The soft end of a carburetor's fuel needle has to seal against a brass edge under almost no force. The needle is brass, 3.5 mm square; from its front shoulder stands a neck 1.1 mm thick and 0.8 mm long, with a head 1.6 mm across and 0.6 mm long. The seat is a 2 mm hole with a sharp edge, at the end of a 4.6 mm guide bore, and the edge should lie about 2 mm ahead of the shoulder when shut. The float presses with up to 0.09 N, while fuel at 10 kPa pushes back. It is always wet with petrol holding up to 10 % ethanol, from -20 to 50 °C. One per needle, 200,000 each year.

Fuel pushes back with 0.01 × 3.14 = 0.031 N, so some 0.06 N is left to seal. Only a soft face closes with so little, and a cone finds the hole's centre by itself.

The rubber is fluororubber. Nitrile swells more in petrol with ethanol, and a swollen cone would shut early and lower the fuel level. Common fluororubber turns leathery at about -17 °C, too stiff to count on 0.06 N to close it at -20 °C, so the order must name a low-temperature grade, with a TR10 of about -30 °C.

It is moulded in place round the needle's head. The rubber closes behind the 1.6 mm head on the 1.1 mm neck, so it can't pull off and needs no glue.

The cone opens at 77°, from 0.6 to 3.4 mm across, and passes 2 mm about 2.1 mm ahead of the shoulder, where the edge lies. Behind it a short cylinder of 3.4 mm stays inside the needle's square and clear of the guide. The whole tip is 3 mm long.

CAD program (CadQuery, mm):

```python
"""Needle tip."""

import cadquery as cq


def spun(profile):
    """Revolves (r, z) points about the Z axis."""
    return cq.Workplane("XZ").polyline(profile).close().revolve(360, (0, 0), (0, 1))


# The needle's headed stem, which the tip is moulded around
needle = spun([(0, -1.4), (0.8, -1.4), (0.8, -0.8), (0.55, -0.8), (0.55, 0), (0, 0)])

result = spun([(0, -3), (0.3, -3), (1.7, -1.25), (1.7, 0), (0, 0)]).cut(needle)
```
